The nozzle frame of a screwdriving head slides down two columns and lands on a stop. If that stop fails or is set wrongly, a reserve on each column has to catch the frame.

- Column: 30 mm, hard chromed; its surface must not be scratched.
- Datum: underside of the frame's bushing flange when landed. The flange is 58 mm square.
- Normal landing must leave about 2 mm free below the datum.
- A fixed collar starts 69 mm below the datum.
- The fitter moves the reserve by hand when the stop is reset, up to 12 mm either way.
- Frame: 4.3 kg at 0.2 m/s, pressed down by a 37 N spring, shared by two columns.
- 400 a year.

An elastic ring can catch the frame and also hold itself in place, so no screw is needed. It is turned from polyurethane (TPU) rod; 400 a year do not pay for a mould.

The bore is 29.5 on a 30 column. That 1.7 % stretch grips the chrome without marking it and still lets a fitter push the ring along. Outside it is 56, just within the 58 flange, so most of its face is struck. The energy is small: ½ × 4.3 × 0.2² = 0.09 J for both rings. A height of 20 mm gives ample depth to absorb it and fits easily above the collar. One-millimetre chamfers start the ring over the column's end.

The grip is friction only. A hard blow may drive the ring down the column, so it is a reserve and not a positioning stop.

The model, in build123d:

```python
"""Bumper ring. Its lower face is at z = 0, up is up; the datum, the landed flange's underside, is about 22 above that face."""

from build123d import *

LEAD_IN = 0.5
BUMPER_D = 56
BUMPER_H = 20
BUMPER_BORE = 29.5


def stepped(steps, edge=LEAD_IN):
    """The side (radius, height) of a shaft of rising steps (diameter, from, to), its outer corners chamfered."""
    radii, side = [0, *(d / 2 for d, _, _ in steps), 0], []
    for k, (d, low, high) in enumerate(steps, 1):
        r = d / 2
        side += [(r - edge, low), (r, low + edge)] if r - radii[k - 1] > edge + 0.1 else [(r, low)]
        side += [(r, high - edge), (r - edge, high)] if r - radii[k + 1] > edge + 0.1 else [(r, high)]
    return side


def bored(steps, edge=LEAD_IN):
    """The side of a through bore of rising steps, with a lead-in at both mouths."""
    side = [(d / 2, z) for d, low, high in steps for z in (low, high)]
    (r0, z0), (r1, z1) = side[0], side[-1]
    return [(r0 + edge, z0), (r0, z0 + edge), *side[1:-1], (r1, z1 - edge), (r1 + edge, z1)]


def turned(outside, inside=None, mode=Mode.ADD):
    """Revolves a side about Z, solid or round a bore."""
    inside = inside or [(0, outside[0][1]), (0, outside[-1][1])]
    with BuildSketch(Plane.XZ) as section:
        Polygon(*outside, *inside[::-1], align=None)
    revolve(section.sketch, Axis.Z, mode=mode)


BUMPER_SIDE, BUMPER_INSIDE = stepped([(BUMPER_D, 0, BUMPER_H)], 1), bored([(BUMPER_BORE, 0, BUMPER_H)], 1)

with BuildPart() as bumper:
    turned(BUMPER_SIDE, BUMPER_INSIDE)

result = bumper.part
```
